We tilt a drone's camera by a toothed belt, and this piece both takes the belt and carries one side of the camera's cradle. Distances run along the pitch axis from the cradle's outer face.

The cradle's arm is 3 mm thick with a round end of 22 mm. Two M2.5 screws come through it, 6 mm either side of the axis, and it has a 5.2 mm hole on the axis. The belt is a 159-3GT, 6 mm wide, from a 20-tooth pulley 49.5 mm away; the ratio is one to one. A flanged MF106 bearing (6 x 10 x 3) sits in the yoke's leg, with its face at 7.4 mm. Its inner ring is 7.4 mm outside.

A bundle of thin leads in a 4.3 mm sleeve must cross along the axis. The servo peaks at 1.3 N m, and the camera swings from 45° up to 135° down. 100 a year.

One to one means 20 teeth here too. Their pitch radius is 9.55 mm, so the belt pulls up to 1.3 / 0.00955 = 136 N. Only 7.4 mm lie between cradle and bearing, so teeth, flange and journal become one piece of 7075.

The belt runs on a toothed width of 6.3 mm. A 21 mm rim, 0.8 mm thick, keeps it in on the outside; on the inside the cradle's round end does that, so I leave out a second rim. A 7.2 mm shoulder then touches only the bearing's inner ring.

The journal is 5.98 mm, which leaves room for retaining compound, and is bored 4.3 mm for the sleeve, so the leads only twist. The belt's pull at the middle of the bearing gives 136 × 1.5 / 15.4 mm³ = 13 MPa at its root.

The two M2.5 threads lie close under the grooves, so I turn the tooth pattern to put a tooth over each. Body and journal are turned, then grooves and threads are milled. Anodising hardens the teeth.

The model, in build123d:

```python
"""Pitch pulley."""

from build123d import *

LEAD_IN = 0.4
YOKE_IN = 92
PITCH_BEARING = (6, 7.4, 7.8, 10, 3)
BEARING_FLANGE = (11.2, 0.6)
JOURNAL_D = PITCH_BEARING[0] - 0.02
JOURNAL_BORE = 4.3
PULLEY_TEETH, PULLEY_D, GROOVE_W, GROOVE_DEPTH, PULLEY_W, RIM_D, RIM_T = 20, 18.34, 2, 1.15, 6.3, 21, 0.8
HUB_SCREW_R = 6
GROOVE_FROM = 180 / PULLEY_TEETH  # a tooth stands over each of the cradle's screws
JOURNAL_SHOULDER_D = 7.2
CRADLE_X = 84
STAND = (Align.CENTER, Align.CENTER, Align.MIN)


def rod(d, z0, z1, points=((0, 0),), mode=Mode.ADD):
    with Locations(*[(x, y, min(z0, z1)) for x, y in points]):
        Cylinder(d / 2, abs(z1 - z0), align=STAND, mode=mode)


def drill(d, z0, z1, points=((0, 0),)):
    rod(d, z0, z1, points, Mode.SUBTRACT)


def lead_in(d):
    """The chamfer on a bore that opens at z = 0."""
    with Locations((0, 0, -LEAD_IN)):
        Cone(d / 2, d / 2 + LEAD_IN, LEAD_IN, align=STAND, mode=Mode.SUBTRACT)


def turned(profile):
    """A solid of revolution about z from points (r, z)."""
    with BuildPart() as part:
        with BuildSketch(Plane.XZ):
            Polygon(*profile, align=None)
        revolve(axis=Axis.Z)
    return part.part


def pulley_teeth(z0):
    with BuildSketch(Plane.XY.offset(z0)) as teeth:
        Circle(PULLEY_D / 2)
        with PolarLocations(PULLEY_D / 2 - GROOVE_DEPTH + 1.5, PULLEY_TEETH, GROOVE_FROM):
            SlotOverall(3, GROOVE_W, mode=Mode.SUBTRACT)
    return teeth.sketch


HUB_SCREWS = [(0, HUB_SCREW_R), (0, -HUB_SCREW_R)]
HUB_W = PULLEY_W + RIM_T
JOURNAL_FROM = YOKE_IN - BEARING_FLANGE[1] - CRADLE_X
JOURNAL_TO = JOURNAL_FROM + PITCH_BEARING[4] - 0.1


def pitch_journal():
    """The hollow stub that runs in a pitch bearing; z = 0 is the cradle's side."""
    r, shoulder = JOURNAL_D / 2, JOURNAL_SHOULDER_D / 2
    add(turned([(0, HUB_W), (shoulder, HUB_W), (shoulder, JOURNAL_FROM), (r, JOURNAL_FROM), (r, JOURNAL_TO - 0.3), (r - 0.3, JOURNAL_TO), (0, JOURNAL_TO)]))
    drill(JOURNAL_BORE, 0, JOURNAL_TO)
    with Locations(Plane.YX):
        lead_in(JOURNAL_BORE)
    drill(2.5, 0, HUB_W, HUB_SCREWS)


with BuildPart() as part:
    extrude(pulley_teeth(0), PULLEY_W)
    rod(RIM_D, PULLEY_W, HUB_W)
    pitch_journal()

result = part.part
```
